A motorcycle's choke is set by a thumb lever that turns on the 22.2 mm handlebar, at the end of a switch housing. Measured along the bar from the ring's face toward the housing, the end wall runs from 0.5 to about 3 mm and has a 28.8 mm bore. The housing is in two halves, parted level with the bar's axis, which close round the ring. A partition stands at 10.7 mm; its hole for the bar is bevelled on this side, 26 mm across at the face and 0.8 mm deep. Between them a wave washer, 25 mm inside, 32 mm outside and 1.05 mm high when squeezed, pushes the ring against the end wall with 85 N. The cable leaves downward, 15 mm in front of the bar's axis and 6.7 mm in; it has a 1.5 mm wire and a 6 x 6 mm barrel nipple, needs at least 11 mm of pull and pulls back with 25 N. Fixed ribs straight above the axis and straight in front of it end the swing. The housing's top rises from 23 mm above the axis at its end to 35 mm, 17 mm further in. The lever must bear 50 N. We need 200,000 a year, for outdoor use.

Acetal suits a ring that rubs on the bar and the housing; a UV-stabilised grade stands the sun. It is moulded along the bar, with two slides closing round the neck.

Winding at 15 mm radius over 50 degrees gives 15 x 50 x π/180 = 13.1 mm of pull. The bore is 22.45 mm, for 0.25 mm of clearance. A 32.6 mm flange, 1.8 mm thick, runs behind the end wall. At a friction of 0.2, flange and washer resist with about 490 N·mm, against the cable's 375.

A lug out to 21 mm radius holds the nipple in a 6.4 mm hole along the bar. The end wall and the washer keep it in, and a 1.8 mm slit lets the wire out. The same lug is 40 degrees wide, so between the housing's two ribs it leaves 50 degrees of swing.

The lever reaches 41 mm above the axis, and its paddle overhangs the housing's slope by 8.6 mm to give the thumb width. A pocket from the outer face cores it to 2 mm walls.

CAD program (FreeCAD, mm):

```python
"""Choke ring, drawn with the choke pulled.

The origin is on the bar's axis at the ring's face; the housing lies toward -y, the front toward -x, and z is up.
"""

import FreeCAD as App
import Part
from FreeCAD import Vector
from math import cos, hypot, radians, sin, tan

DRAFT = 1
RIB_DRAFT = 0.6
PLAY = 0.2
RING_D = 37
RING_T = 4.5
RING_BORE = 22.45
DRUM_D, FLANGE_D, FLANGE_Y, FLANGE_T, DRUM_Y = 28.4, 32.6, -3.05, 1.8, -9.65
LUG_R, LUG_ANGLE, NIPPLE_D, NIPPLE_R, CABLE_R = 21, 40, 6.4, 16.5, 15  # for a standard choke cable with a 6 x 6 barrel nipple
SPIGOT_END = -10.8
SLIT_W = 1.8
SLIT_DEPTH = 4.1
PADDLE_L, PADDLE_ROOT_R, PADDLE_END_R, PADDLE_BEVEL, RING_CHAMFER = 8.6, 27.8, 33, 9, (1.6, 2.3)
LEVER_SIDE = [(-1, 16), (1.4, 28), (8.4, 40), (10.2, 41.2), (11.8, 41), (14, 40.8), (15, 38.8), (13.6, 11)]  # three arcs and a line
LEVER_CORE, LEVER_RIB = [(1.8, 17.5), (3.8, 28), (10.6, 38.6), (12.8, 38.6), (11.8, 13)], (7.5, 19)
WASHER_ID = 25

BAR = Vector(0, 1, 0)


def slope(angle):
    return tan(radians(angle))


def polar(r, angle):
    return r * cos(radians(angle)), r * sin(radians(angle))


def face(points):
    return Part.Face(Part.makePolygon(points + points[:1]))


def turned(profile):
    """The profile of (radius, y) points, revolved about the bar's axis."""
    return face([Vector(r, y, 0) for r, y in profile]).revolve(Vector(0, 0, 0), BAR, 360)


def position(edge, t):
    return edge.FirstParameter + t * (edge.LastParameter - edge.FirstParameter)


def inward(edge, t):
    """The normal into an outline, which runs clockwise."""
    return BAR.cross(edge.tangentAt(position(edge, t)))


def inset_corners(edges, inset):
    """The corners of a clockwise outline, drawn in by the inset."""
    corners = []
    for before, after in zip(edges[-1:] + edges[:-1], edges):
        a, b = inward(before, 1), inward(after, 0)
        corners.append(after.valueAt(after.FirstParameter) + (a + b) * (inset / (1 + a.dot(b))))
    return corners


def drafted(outline, y, depth, draft):
    """A block on a clockwise outline of (x, z) points at y, which narrows over the depth along y."""
    near = [Vector(x, y, z) for x, z in outline]
    edges = [Part.LineSegment(a, b).toShape() for a, b in zip(near, near[1:] + near[:1])]
    far = [p + Vector(0, depth, 0) for p in inset_corners(edges, abs(depth) * slope(draft))]
    sides = [face([near[k - 1], near[k], far[k], far[k - 1]]) for k in range(len(near))]
    return Part.Solid(Part.Shell([face(near), face(far)] + sides))


def lever_side(y):
    """The lever's outline at y, drawn in by the draft."""
    inset, shift = abs(y) * slope(DRAFT), Vector(0, y, 0)
    points = [Vector(x, 0, z) for x, z in LEVER_SIDE]
    edges = [Part.Arc(*points[k:k + 3]).toShape() for k in (0, 2, 4)]
    edges += [Part.LineSegment(points[6], points[7]).toShape(), Part.LineSegment(points[7], points[0]).toShape()]
    corners = [p + shift for p in inset_corners(edges, inset)]
    middles = [e.valueAt(position(e, 0.5)) + inward(e, 0.5) * inset + shift for e in edges[:3]]
    outline = [Part.Arc(corners[k], middles[k], corners[k + 1]).toShape() for k in range(3)]
    outline += [Part.LineSegment(corners[3], corners[4]).toShape(), Part.LineSegment(corners[4], corners[0]).toShape()]
    return Part.Wire(outline)


def lever_rib(wall, depth):
    """The rib in the lever's pocket; it widens with the depth, round its corners too."""
    x, z = LEVER_RIB
    left, right, start, end = x - wall / 2, x + wall / 2, z - 9, z + 9
    floor, growth = RING_T - depth, depth * slope(DRAFT)
    rib = face([
        Vector(left, RING_T, start), Vector(right, RING_T, start),
        Vector(right + growth, floor, start), Vector(left - growth, floor, start),
    ]).extrude(Vector(0, 0, end - start))
    wedge = face([Vector(left, RING_T, end), Vector(left, floor, end), Vector(left, floor, end + growth)])
    tip = wedge.extrude(Vector(wall, 0, 0))
    left_corner = wedge.revolve(Vector(left, 0, end), Vector(0, -1, 0), 90)
    right_corner = wedge.translated(Vector(wall, 0, 0)).revolve(Vector(right, 0, end), BAR, 90)
    return rib.multiFuse([tip, left_corner, right_corner])


def choke_lever(wall=0):
    """The thumb lever, whose paddle overhangs the shell's cone; with a wall, the pocket that cores it."""
    if wall:
        depth = RING_T + PADDLE_L - wall
        lever = drafted(LEVER_CORE, RING_T, -depth, DRAFT).cut(lever_rib(wall, depth))
    else:
        upper, lower = [Part.makeLoft([lever_side(0), lever_side(y)], True, True) for y in (RING_T, -PADDLE_L)]
        lever = upper.fuse(lower)
    # room for the shell
    shell = Part.makeCone(PADDLE_ROOT_R + wall, PADDLE_END_R + wall + 0.6, wall + PADDLE_L + 1,
                          Vector(0, wall, 0), Vector(0, -1, 0))
    shell = shell.makeFillet(3, [max(shell.Edges, key=lambda e: e.CenterOfMass.y)])
    # the paddle's end falls back toward its tip
    bevel = turned([(PADDLE_END_R, wall - PADDLE_L), (PADDLE_END_R, -PADDLE_L - 1), (PADDLE_END_R + 12, -PADDLE_L - 1),
                    (PADDLE_END_R + 12, wall - PADDLE_L + 12 * slope(PADDLE_BEVEL))])
    return lever.cut(shell).cut(bevel)


drum, bore, spigot = DRUM_D / 2, RING_BORE / 2, WASHER_ID / 2 - PLAY
nipple = polar(NIPPLE_R, 90 + LUG_ANGLE / 2)

# ring, neck, flange, cable drum and the washer's spigot
ring = turned([
    (bore, SPIGOT_END), (spigot, SPIGOT_END), (spigot, DRUM_Y), (drum - 0.1, DRUM_Y), (drum, FLANGE_Y - FLANGE_T),
    (FLANGE_D / 2, FLANGE_Y - FLANGE_T), (FLANGE_D / 2, FLANGE_Y), (drum, FLANGE_Y), (drum, 0), (RING_D / 2, 0), (RING_D / 2, RING_T - RING_CHAMFER[1]),
    (RING_D / 2 - RING_CHAMFER[0], RING_T), (bore + (RING_T - SPIGOT_END) * slope(0.53), RING_T),
])
ring = ring.fuse(choke_lever())

# lug for the cable's nipple
lug_l = FLANGE_Y - DRUM_Y
lug = Part.makeCone(LUG_R, LUG_R - lug_l * slope(DRAFT), lug_l, Vector(0, FLANGE_Y, 0), Vector(0, -1, 0))
lug = lug.common(drafted(
    [polar(bore + 1.5, 90 + LUG_ANGLE), polar(1.2 * LUG_R, 90 + LUG_ANGLE), polar(1.2 * LUG_R, 90), polar(bore + 1.5, 90)],
    FLANGE_Y, -lug_l, DRAFT,
))
ring = ring.fuse(lug)

# hole for the nipple, which end wall and washer keep in, and slit for the wire
ring = ring.cut(
    Part.makeCone(NIPPLE_D / 2, NIPPLE_D / 2 - lug_l * slope(RIB_DRAFT), lug_l, Vector(nipple[0], DRUM_Y, nipple[1]), BAR)
)
slit, slit_end = polar(CABLE_R + 0.3, 90 + LUG_ANGLE * 0.8), polar(CABLE_R + 0.6, 90 + LUG_ANGLE / 2)
dx, dy = slit_end[0] - slit[0], slit_end[1] - slit[1]
slit_start = slit[0] - dx, slit[1] - dy
half = SLIT_W / 2 / hypot(dx, dy)
ring = ring.cut(drafted(
    [(slit_start[0] - half * dy, slit_start[1] + half * dx), (slit_end[0] - half * dy, slit_end[1] + half * dx),
     (slit_end[0] + half * dy, slit_end[1] - half * dx), (slit_start[0] + half * dy, slit_start[1] - half * dx)],
    DRUM_Y, SLIT_DEPTH, RIB_DRAFT,
))
ring = ring.cut(choke_lever(2))

# coring
groove = Part.makeCylinder(bore + 3.9, 2.5, Vector(0, RING_T, 0), Vector(0, -1, 0))
groove = groove.cut(Part.makeCylinder(bore + 1.9, 2.5, Vector(0, RING_T, 0), Vector(0, -1, 0)))
ring = ring.cut(groove)

result = ring.removeSplitter()
Part.show(result)
```
